This seat ties a hobby servo to a robot's limb and carries the pivot opposite its shaft. The datum is the shaft's axis, midway between the arms of a 52 mm wide fork that turns about it. The servo's case is 40.7 × 19.7 mm with its middle 10.5 along from the shaft; its back lies 18.4 behind the datum. Its ears rest 8.3 in front, with 4.4 mm holes on 49.5 × 10. The pivot bearing's inner ring begins 25.4 behind. Neighbours bolt on by four M3 pan screws on a 14 mm circle: parallel to the shaft, under it, 21 along, or 10.5 along and 10.5 back; or square to it behind the servo, 21 along. A foot uses M3 screws under the ears, 3.5 and 13.5 back. The shaft may be at either end. Loads are 1.08 N m and 19 N across it; 28,000 a year.

One sheet of 2 mm aluminium 5052-H32 is bent into a base along the shaft, and a rear wall and two tabs across it. At 28,000 a year a progressive die should pay.

- **Base:** its outer face is 14.5 mm from the shaft. Half the case, a 2.4 mm screw head and the sheet take 14.25.
- **Tabs:** they stand 41.2 mm apart around the 40.7 case. Their 4.2 mm holes suit M4 screws, which hold the shaft within 0.3 mm. Stall torque puts 1.08 / 0.0495 = 22 N on each end.
- **Wall:** its outer face is 24.4 mm behind the datum. A clinched nut standing 1 mm proud meets the bearing's inner ring alone. Both possible shaft places have a 4.2 mm hole, drilled after forming, amid four M3 holes for a neighbour. The lowest of these M3 holes lie 1.9 mm from the wall's bend, and one in the base 1.3 mm; bending would pull them oval, so they too must be made after forming.
- **Reliefs:** 2 mm slots free the tab bends from the base.

The base extends under the ears as wings, with 4 mm holes for the foot's screws.

The part in CadQuery (millimetres):

```python
"""Servo holder. Base on z = 0; the servo lies on its side above it, shaft along +y, ears on the two tabs.
x = 0 is the middle of the servo's case, so the brief's datum lies at x = 10.5 or -10.5, y = 0, z = 14.5."""

import math
import cadquery as cq

T = 2
BEND_R = 2  # one sheet thickness, so that the bends don't crack
CENTRE_HOLE = 8
BOLT_HOLE = 3.2
BOLT_R = 7
CORNER_R = 2
NOTCH_R = 1
U_SPAN = 56
U_INSIDE = U_SPAN / 2 - T
SERVO_H = 42.9
SHAFT_OFFSET = 10.5
HORN_WEB = 1.5
SPLINE_TOP = U_INSIDE - HORN_WEB
SERVO_FLOOR = SPLINE_TOP - SERVO_H
EAR_SEAT = SERVO_FLOOR + 26.7
EAR_PITCH = (49.5, 10)
BEARING_W = 4
BEARING_FLANGE = (9.5, 0.9)
BEARING_FLOAT = 0.5  # the horn alone places the arms: the outer ring slides in its seat by what the bends stray
BEARING_FACE = -U_SPAN / 2 - BEARING_FLANGE[1] - BEARING_FLOAT
PIVOT_NUT = 3  # a standoff clinched in the holder's wall: it stands 1 proud, and touches the inner ring alone
WALL_BACK = BEARING_FACE + BEARING_W + PIVOT_NUT - T
HOLDER_L = 58
HOLDER_W = 37
AXIS_H = 14.5
WALL_L = 43
WALL_H = 25.5
TAB_GAP = 41.2
TAB_H = 24
TAB_HOLE = 4.2
TAB_RELIEF = (2, 3)
WING_FROM = -19
WING_HOLE = 4
WING_HOLES = (-13.5, -3.5)
MIDDLE_PATTERN = -10.5
STANDOFF_D = 4.2
FROM_EDGE = (True, False, False)


def ring():
    return [(BOLT_R * math.cos(math.radians(a)), BOLT_R * math.sin(math.radians(a))) for a in range(0, 360, 90)]


def wall_holes():
    """The holder's wall has a horn pattern about each of the two places where the shaft can lie."""
    return [(side * SHAFT_OFFSET + x, AXIS_H + z) for side in (-1, 1) for x, z in ring()]


PIVOT_HOLES = [(side * SHAFT_OFFSET, AXIS_H) for side in (-1, 1)]  # as wide as the clinched pivot nut
BASE_PATTERNS = [(-SHAFT_OFFSET, 0), (SHAFT_OFFSET, 0), (0, MIDDLE_PATTERN)]

tab_w, tab_x, outer_r = (HOLDER_L - TAB_GAP) / 2, (HOLDER_L + TAB_GAP) / 4, BEND_R + T
base_from, tab_root = WALL_BACK + outer_r, EAR_SEAT - outer_r

tongue = (
    cq.Workplane(origin=(0, base_from, 0))
    .box(TAB_GAP - 2 * TAB_RELIEF[0], HOLDER_W - outer_r, T, centered=FROM_EDGE)
    .edges("|Z and >Y")
    .fillet(CORNER_R)
)
wings = (
    cq.Workplane(origin=(0, WING_FROM, 0))
    .box(HOLDER_L, tab_root - WING_FROM, T, centered=FROM_EDGE)
    .edges("|Z and <Y")
    .fillet(CORNER_R)
)
base = (
    cq.Workplane(origin=(0, base_from, 0))
    .box(WALL_L, tab_root - base_from, T, centered=FROM_EDGE)
    .union(wings)
    .union(tongue)
    .edges("|Z")
    .filter(lambda e: abs(e.Center().y - WING_FROM) < 0.1 and abs(e.Center().x) < WALL_L / 2 + 0.1)
    .fillet(NOTCH_R)
    .copyWorkplane(cq.Workplane(origin=(0, 0, T)))
    .pushPoints([(side * (TAB_GAP - TAB_RELIEF[0]) / 2, TAB_RELIEF[1] + HOLDER_W / 2) for side in (-1, 1)])
    .slot2D(HOLDER_W, TAB_RELIEF[0], 90)
    .cutThruAll()
    .pushPoints(BASE_PATTERNS)
    .hole(CENTRE_HOLE)
    .pushPoints([(x + dx, y + dy) for x, y in BASE_PATTERNS for dx, dy in ring()])
    .hole(BOLT_HOLE)
    .pushPoints([(side * EAR_PITCH[0] / 2, y) for side in (-1, 1) for y in WING_HOLES])
    .hole(WING_HOLE)
)

wall_bend = (
    cq.Workplane("XZ", origin=(0, base_from, 0))
    .center(0, T / 2)
    .rect(WALL_L, T)
    .revolve(90, (0, outer_r - T / 2), (-1, outer_r - T / 2))
)
wall = (
    cq.Workplane(origin=(0, WALL_BACK, outer_r))
    .box(WALL_L, T, WALL_H - outer_r, centered=FROM_EDGE)
    .edges("|Y and >Z")
    .fillet(CORNER_R)
    .copyWorkplane(cq.Workplane("XZ", origin=(0, WALL_BACK, 0)))
    .pushPoints(wall_holes())
    .hole(BOLT_HOLE)
    .pushPoints(PIVOT_HOLES)
    .hole(STANDOFF_D)
)

tab_bend = (
    cq.Workplane("XZ", origin=(tab_x, tab_root, T / 2))
    .rect(tab_w, T)
    .revolve(90, (0, outer_r - T / 2), (1, outer_r - T / 2))
)
tab = (
    cq.Workplane(origin=(tab_x, EAR_SEAT - T, outer_r))
    .box(tab_w, T, TAB_H - outer_r, centered=FROM_EDGE)
    .edges("|Y and >Z")
    .fillet(CORNER_R)
    .copyWorkplane(cq.Workplane("XZ", origin=(0, EAR_SEAT - T, 0)))
    .pushPoints([(EAR_PITCH[0] / 2, AXIS_H + z * EAR_PITCH[1] / 2) for z in (-1, 1)])
    .hole(TAB_HOLE)
    .union(tab_bend)
)

result = base.union(wall_bend).union(wall).union(tab).union(tab.mirror("YZ"))
```
